Design the outer half of a robotic mower's drive wheel. It takes torque from a steel hub and holds the tyre together with an inner half. Measure from the middle of the tread, outward positive.

- Hub: hexagon 22 mm across flats, corner radius 1.5, from 4 to 17.
- The spindle, 12 mm across, ends at 20. There an M8 screw with a 16 mm washer holds the wheel.
- The inner half meets this one at 5.5, with five 3.9 mm thread-forming screws on a 148 mm circle.
- Tyre: bore 191.4 mm, side at 20. In the middle it has an inward web 4 mm thick, of which each half must press one side by 0.3 mm.
- Spikes: 32 holes of 3.4 mm through the face, evenly spaced on a 170 mm circle.
- Peak torque 10 N m; kerbs, stones, wet grass and sun.
- 8,000 a year.

Torque enters through the hexagon, which presses the plastic with about 13 MPa at 10 N m. Glass-filled nylon takes that and stands blows from stones. Moulding gives face, drum, socket and bosses in one piece, and everything is drawn along the axle so that two plates are enough.

The drum is 192 mm across, slightly more than the tyre's bore, so the rubber is stretched on. It ends 1.7 mm from the middle and presses the 4 mm web by 0.3 mm. A flange of 194 mm holds the tyre's side. The screw bosses meet the other half at 5.5 mm, and this hard stop sets the squeeze.

The face is 3 mm thick. Five round recesses, 6 mm deep, stiffen it like a pressed dish, with their floors kept at 2.8 mm. Between them, five ribs run from the hexagon to the screw bosses. The socket's floor is 3 mm thick and lies under the washer. A ring of 32 small holes for spikes lies near the rim.

The corners where hexagon, ribs, screw bosses and recesses meet the inside of the face have a radius of 0.8 mm. So have those on the outside where each recess's wall toward the rim meets its floor and its round side. If they were sharp, a blow from a kerb could start a crack there.

CAD program (build123d, mm):

```python
"""Wheel disc."""

import math
from build123d import *

WALL = 3
PIN_DRAFT = 0.6
ROOT_R = 0.8  # inside corners, where a blow could start a crack
PILOT = 3.15
SPINDLE_D = 12
HUB_Y = (182, 195)
HUB_AF = 22
WHEEL_Y = 178
WHEEL_HALF = 23
DISC_R = 97
DRUM_R = 96
RECESSES, RECESS_TURN, RECESS_R, RECESS_AT, RECESS_CUT, RECESS_DEEP = 5, 100.4, 34, 67, 79, 6
SPIKE_HOLES, SPIKE_R, SPIKE_D = 32, 85, 3.4
WHEEL_SCREW_R, WHEEL_BOSS_Z, TYRE_SEAT_R = 74, 5.5, 0.5  # the last is the radius between a drum and its flange


def sin(degrees):
    return math.sin(math.radians(degrees))


def cos(degrees):
    return math.cos(math.radians(degrees))


def tan(degrees):
    return math.tan(math.radians(degrees))


def polar(r, degrees):
    return r * cos(degrees), r * sin(degrees)


def oblong(w, h, r=0, x=0, y=0):
    return [(x + a * w / 2, y + b * h / 2, r) for a, b in ((-1, -1), (1, -1), (1, 1), (-1, 1))]


def hexagon(across_flats):
    return [polar(across_flats / 2 / cos(30), 60 * k) for k in range(6)]


def outline_edges(corners, grow=0.0, z=0.0):
    """Lines and arcs through corners (x, y) or (x, y, radius), grown outward by grow."""
    spots = [Vector(c[0], c[1], z) for c in corners]
    way = math.copysign(1, sum(a.cross(b).Z for a, b in zip(spots, spots[1:] + spots[:1])))
    edges, ends = [], []
    for k, corner in enumerate(corners):
        a, b = (spots[k] - spots[k - 1]).normalized(), (spots[(k + 1) % len(spots)] - spots[k]).normalized()
        bend, out = math.atan2(a.cross(b).Z, a.dot(b)), (a + b).normalized().cross(Vector(0, 0, way))
        tip, side = spots[k] + out * (grow / math.cos(bend / 2)), math.copysign(1, bend * way)
        r = max(corner[2] + side * grow, 0.2) if len(corner) > 2 and corner[2] else 0
        reach = r * abs(math.tan(bend / 2))
        ends.append((tip - a * reach, tip - out * (side * r * (1 / math.cos(bend / 2) - 1)), tip + b * reach) if r else (tip,))
    for k, end in enumerate(ends):
        if len(end) == 3:
            edges.append(Edge.make_three_point_arc(*end))
        edges.append(Edge.make_line(end[-1], ends[(k + 1) % len(ends)][0]))
    return edges


def outline(corners, grow=0.0, z=0.0):
    return Wire(outline_edges(corners, grow, z))


def prism(corners, z0, z1, draft=0.0, grow=0.0, at=Plane.XY):
    """The outline from z0 to z1 on the plane at; it narrows toward z1 by the draft."""
    if not draft:
        return Solid.extrude(Face(outline(corners, grow, z0)), (0, 0, z1 - z0)).moved(at.location)
    first, last = outline_edges(corners, grow, z0), outline_edges(corners, grow - abs(z1 - z0) * tan(draft), z1)
    sides = []
    for a, b in zip(first, last):
        if a.geom_type == GeomType.LINE:
            sides.append(Face(Wire.make_polygon([a @ 0, a @ 1, b @ 1, b @ 0])))
        elif min(a.radius, b.radius) < 0.21:
            sides.append(Face.make_surface_from_curves(a, b))
        else:
            sides.append(Face.revolve(Edge.make_line(a @ 0, b @ 0), math.degrees(a.length / a.radius), Axis(a.arc_center, (a % 0).cross(a % 0.5))))
    return Solid(Shell([Face(Wire(first)), *sides, Face(Wire(last))])).fix().moved(at.location)


def turned(profile, angle=360):
    """A profile of corners (r, z) or (r, z, radius), revolved about z."""
    return Solid.revolve(Face(outline(profile)).moved(Plane.XZ.location), angle, Axis.Z)


def peg(d, z0, z1, draft=0.0, at=(0, 0)):
    """A round boss or hole, d across at z0, that narrows toward z1 by the draft."""
    return turned([(0, z0), (d / 2, z0), (d / 2 - abs(z1 - z0) * tan(draft), z1), (0, z1)]).moved(Location((at[0], at[1], 0)))


def cored(d, z0, z1, at=(0, 0)):
    """A hole that a core pin forms, d across at its mouth z0."""
    return peg(d, z0, z1, PIN_DRAFT, at)


def facing(origin, z_dir, x_dir=None):
    return Plane(origin=origin, x_dir=x_dir, z_dir=z_dir).location


def spun(shape, count, first=0):
    return [shape.rotate(Axis.Z, first + 360 * k / count) for k in range(count)]


def edges_at(shape, z):
    return shape.edges().filter_by(lambda edge: all(abs((edge @ t).Z - z) < 0.001 for t in (0, 0.4, 1)))


def roots_at(shape, z):
    """The edges round all that stands on the largest level face at z."""
    floor = max((face for face in shape.faces() if face.is_planar and len(edges_at(face, z)) == len(face.edges())), key=lambda face: face.area)
    return [edge for wire in floor.inner_wires() for edge in wire.edges()]


def rib(a, b, z0, z1, thick=2.2):
    """An upright rib from a to b in plan, that thins from z0 toward z1."""
    a, b = Vector(*a), Vector(*b)
    return prism(oblong((b - a).length, thick), z0, z1, 0.55).moved(facing((a + b) / 2, (0, 0, 1), b - a))


HUB_OUTLINE = [(x, y, 1.5) for x, y in hexagon(HUB_AF)]
WHEEL_SCREWS = [polar(WHEEL_SCREW_R, RECESS_TURN + 360 / RECESSES * (k + 0.5)) for k in range(RECESSES)]
WHEEL_INSIDE = WHEEL_HALF - WALL


def wheel_recess(depth):
    """One of the five round recesses, grown by depth."""
    z1, z0, lean = WHEEL_HALF, WHEEL_HALF - RECESS_DEEP - depth, (RECESS_DEEP + depth) * tan(18)
    with BuildPart() as recess:
        r = RECESS_R + 1.05 * depth
        add(turned([(0, z0), (r - lean, z0, 1.5 + depth), (r, z1), (0, z1)]).moved(Location((RECESS_AT, 0, 0))))
        add(turned([(0, z0 - 1), (RECESS_CUT + depth - 0.8, z0 - 1), (RECESS_CUT + depth, z1 + 1), (0, z1 + 1)]).rotate(Axis.Z, 180), mode=Mode.INTERSECT)
        fillet([e for e in recess.edges() if e.center().Z < z1 - 0.1 and math.hypot(e.center().X, e.center().Y) > RECESS_CUT + depth - 1], ROOT_R)  # round the wall toward the rim
    return recess.part


def wheel_side():
    """Face and drum; the inner half has the same, mirrored."""
    return turned([(0, WHEEL_HALF), (DISC_R, WHEEL_HALF, 1.2), (DISC_R, WHEEL_INSIDE), (DRUM_R, WHEEL_INSIDE, TYRE_SEAT_R), (DRUM_R - 0.25, 1.7), (DRUM_R - 2.5, 1.7), (DRUM_R - 2.75, WHEEL_INSIDE, 1), (0, WHEEL_INSIDE)])


socket = HUB_Y[0] - WHEEL_Y, HUB_Y[1] - WHEEL_Y
with BuildPart() as disc:
    add(wheel_side())
    add(spun(wheel_recess(2.8), RECESSES, RECESS_TURN))
    add(prism([(x, y, 0.2) for x, y in hexagon(HUB_AF)], WHEEL_INSIDE, socket[0], 0.6, 3.2))  # where a rib meets a corner, the corner's arc ends inside the rib, clear of the root's radius
    add(spun(rib((13, 0), (WHEEL_SCREW_R, 0), WHEEL_INSIDE, 10, 1.8), RECESSES, RECESS_TURN + 180 / RECESSES))
    add([peg(8, WHEEL_INSIDE, WHEEL_BOSS_Z, 1, spot) for spot in WHEEL_SCREWS])
    fillet(roots_at(disc.part, WHEEL_INSIDE), ROOT_R)
    add(spun(wheel_recess(0), RECESSES, RECESS_TURN), mode=Mode.SUBTRACT)
    add(prism(HUB_OUTLINE, socket[1], socket[0], -PIN_DRAFT, 0.03), mode=Mode.SUBTRACT)
    add(turned([(0, socket[1]), (SPINDLE_D / 2 + 0.15, socket[1]), (SPINDLE_D / 2 + 0.15, WHEEL_INSIDE), (8.7, WHEEL_INSIDE), (8.8, WHEEL_HALF - 1.5), (13.2, WHEEL_HALF - 1.5), (13.7, WHEEL_HALF), (0, WHEEL_HALF)]), mode=Mode.SUBTRACT)
    add([cored(PILOT, WHEEL_BOSS_Z, WHEEL_INSIDE, spot) for spot in WHEEL_SCREWS], mode=Mode.SUBTRACT)
    add(spun(peg(SPIKE_D, WHEEL_INSIDE - 1, WHEEL_HALF, 0, (SPIKE_R, 0)), SPIKE_HOLES), mode=Mode.SUBTRACT)

result = disc.part
```
